The rear chamber of a machine's cross beam holds a motor and low-voltage wiring, and this cover closes it; 300 are needed a year. From the beam's middle, the beam's two rear edges run from 31 to 51 above and from 31 to 49 below, over a length of 690 mm between two columns, each 32 mm wide, flush with those edges and ending 49 above the middle, and M3 threads in the columns lie at ±369 along and ±24 in height. The motor ends 1 mm short of the cover's plane, and the cover sees only handling and indoor dust.

The surfaces to be covered are all in one plane, so a flat plate does it, with no folds. I take 2 mm 5052-H32 and cut outline and holes in one pass by laser.

At 754 × 98 mm it runs across both columns to their outer faces, and hides the joints between beam and columns as well. Only the top 2 mm of the beam's upper edge stay bare. Its corners are rounded to 2 mm.

Four 3.4 mm holes at the ends are enough. Between them the plate lies on the beam's upper and lower edges along the whole length. A push from behind is therefore carried over a 62 mm gap, not over the 738 mm between the screws, which keeps the plate off the motor.

Four screws also make the chamber quick to open when a cable has to be changed.

The model, in CadQuery:

```python
"""Beam back: x runs from the beam's middle, and y is the height over the bench, with the beam's middle at y = 446.
The face on the beam is z = 0, and the plate's thickness goes away from the beam, toward -z."""

import cadquery as cq

CLEAR = {3: 3.4, 4: 4.5, 5: 5.5, 6: 6.6}
BASE_HALF = 345
COLUMN_W = 32
CAP_T = 2
BEAM_Z = 446
BEAM_HALF = 49
X_COVER_SCREWS = [(s * 369, BEAM_Z + dz) for s in (-1, 1) for dz in (-24, 24)]


def make_beam_back():
    return (
        cq.Workplane("XY")
        .center(0, BEAM_Z)
        .rect(2 * (BASE_HALF + COLUMN_W), 2 * BEAM_HALF)
        .extrude(-CAP_T)
        .edges("|Z")
        .fillet(2)
        .cut(cq.Workplane("XY").pushPoints(X_COVER_SCREWS).circle(CLEAR[3] / 2).extrude(-CAP_T))
    )


result = make_beam_back()
```
